Inside a switchgear cradle a light tension spring pulls a safety shutter closed, and this stud anchors the spring's lower end to the painted steel side plate, 3 mm thick. The spring is 6 mm outside, of 0.6 mm wire, ends in a full loop 4.8 mm inside, and must hang 12.5 mm from the plate's inner face. It pulls about 6 N, across the stud, and must not walk off when the cradle is shaken. Yearly need: 6,000.

Six newtons at 12.5 mm is nothing for any steel pin, so keeping the loop in place and fixing the stud decide the shape. It is turned from S235, which welds cleanly to the side plate before both are powder-coated. A foot 12 mm across and 1.5 mm thick gives the weld an edge.

The body is 6 mm in diameter, and the stud is 17.2 mm long with its foot. A neck of 4 mm, centred 12.5 mm from the plate, takes the 4.8 mm loop with room to swing. The neck is 6.4 mm wide, and the 6 mm shoulders at both ends are larger than the loop's bore, so the loop can't slip off. Nor can it be pushed on, as growing from 4.8 to 6 mm would overstrain its wire. Its free end is bent aside by a little more than 2.1 mm (the end collar's 1.5 mm and the wire's own 0.6 mm), wound past the collar into the neck, as a key goes on its ring, and pressed back.

The part in FreeCAD (millimetres):

```python
"""Spring stud."""

import FreeCAD as App
import Part
from FreeCAD import Vector

SIDE_X = 170  # inner faces of the side plates
SHUTTER_SPRING_X = 157.5


def spun(profile):
    """Revolves a profile of (place along the axis, radius)."""
    points = [Vector(x, r, 0) for x, r in profile]
    face = Part.Face(Part.makePolygon(points + points[:1]))
    return face.revolve(Vector(0, 0, 0), Vector(1, 0, 0), 360)


def stepped(start, steps, lead=0.4):
    """A turned shaft from start: steps of (diameter, end), with a lead-in on both ends."""
    profile, at = [], start
    for d, end in steps:
        profile += [(at, d / 2), (end, d / 2)]
        at = end
    first, last = profile[0][1], profile[-1][1]
    return spun([(start, 0), (start, first - lead), (start + lead, first), *profile[1:-1], (at - lead, last), (at, last - lead), (at, 0)])


def make_spring_stud():
    neck = SIDE_X - SHUTTER_SPRING_X
    return stepped(0, [(12, 1.5), (6, neck - 3.2), (4, neck + 3.2), (6, neck + 4.7)])


result = make_spring_stud()
Part.show(result)
```
